The lowest section of a mixer's motor casing holds the lower bearing, surrounds the cooling fan and carries the mixing head. Heights are from its underside.

- Bearing: 22 mm outside, from 5 to 12 mm.
- Head socket below: a 21.97 mm spigot rising to 5 mm, and three M4 holes 9.5 mm deep on a 30 mm circle. It must be coaxial with the bearing, which is fitted from above after the socket.
- Fan: 64 mm across, from 24 to 38 mm, blowing outward. Air must leave at the back only.
- Next casing above: 92 mm across. Its spigot, 87.95 mm, ends at 40 mm; its shoulder is at 43.2 mm. It has four M4 holes, 11 mm deep, on an 81 mm circle.
- Peak torque 0.7 N m; top speed 18,000 rpm.
- Protective earth passes through this part to the head.
- Ethanol wiping.
- 1,000 a year.

Alignment comes first, so one 22 mm bore through a 12 mm floor takes both the socket's spigot and the bearing. It is turned in the same chucking as the 88 mm register above, from 6061 aluminium. At 1,000 a year this avoids a casting tool.

The 72 mm chamber leaves 4 mm round the fan. Its 10 mm wall has room for four 4.5 mm tie holes, counterbored 5 mm from below. That leaves 35 mm of grip, so an M4 × 45 screw on a 0.5 mm washer enters the next casing by 9.5 mm.

Three 4.5 mm holes on the 30 mm circle take the socket's screws from inside. A 7 mm head there stays 0.5 mm clear of the bearing's path.

Two slots, 44 × 6 mm, are milled through the back only, level with the fan. Together they open about 510 mm².

The outside is powder-coated. Fits, seam and screw seats are masked, because earth must pass through bare metal.

The part in OpenSCAD (millimetres):

```openscad
// Fan housing.

$fn = 192;

BODY_D = 92;
SEAM_1 = 43;
REGISTER_D = 88;
REGISTER_H = 3;
FIELD_D = 72;
FLOOR_T = 12;
BEARING_D = 22;
TIE_R = 40.5;
TIE_GRIP = 35;
TIE_COUNTERBORE = 8;
SOCKET_R = 15;
OUTLET_Z = [25, 34];
OUTLET_L = 44;
OUTLET_W = 6;
FIELD_HOUSING_Z = SEAM_1 - REGISTER_H;
HOLE_D = 4.5;
eps = 0.01;

module half_section() {
    polygon([
        // outside
        [BODY_D / 2 - 1, 0],
        [BODY_D / 2, 1],
        [BODY_D / 2, SEAM_1 - 0.5],
        [BODY_D / 2 - 0.5, SEAM_1],
        // inside
        [REGISTER_D / 2 + 0.3, SEAM_1],
        [REGISTER_D / 2, SEAM_1 - 0.3],
        [REGISTER_D / 2, FIELD_HOUSING_Z],
        [FIELD_D / 2, FIELD_HOUSING_Z],
        [FIELD_D / 2, FLOOR_T],
        [BEARING_D / 2 + 0.3, FLOOR_T],
        [BEARING_D / 2, FLOOR_T - 0.3],
        [BEARING_D / 2, 0.5],
        [BEARING_D / 2 + 0.5, 0]
    ]);
}

module tie_hole() {
    translate([0, 0, -eps]) {
        cylinder(d = HOLE_D, h = SEAM_1 + 2 * eps);
        cylinder(d = TIE_COUNTERBORE, h = FIELD_HOUSING_Z - TIE_GRIP + eps);
    }
}

module outlet() {
    rotate([-90, 0, 0])
        linear_extrude(BODY_D)
            hull()
                for (side = [-1, 1])
                    translate([side * (OUTLET_L - OUTLET_W) / 2, 0])
                        circle(d = OUTLET_W);
}

difference() {
    rotate_extrude() half_section();

    for (a = [45 : 90 : 315])
        rotate([0, 0, a]) translate([TIE_R, 0, 0]) tie_hole();

    for (a = [0 : 120 : 240])
        rotate([0, 0, a]) translate([SOCKET_R, 0, -eps])
            cylinder(d = HOLE_D, h = FLOOR_T + 2 * eps);

    for (z = OUTLET_Z)
        translate([0, 0, z]) outlet();
}
```
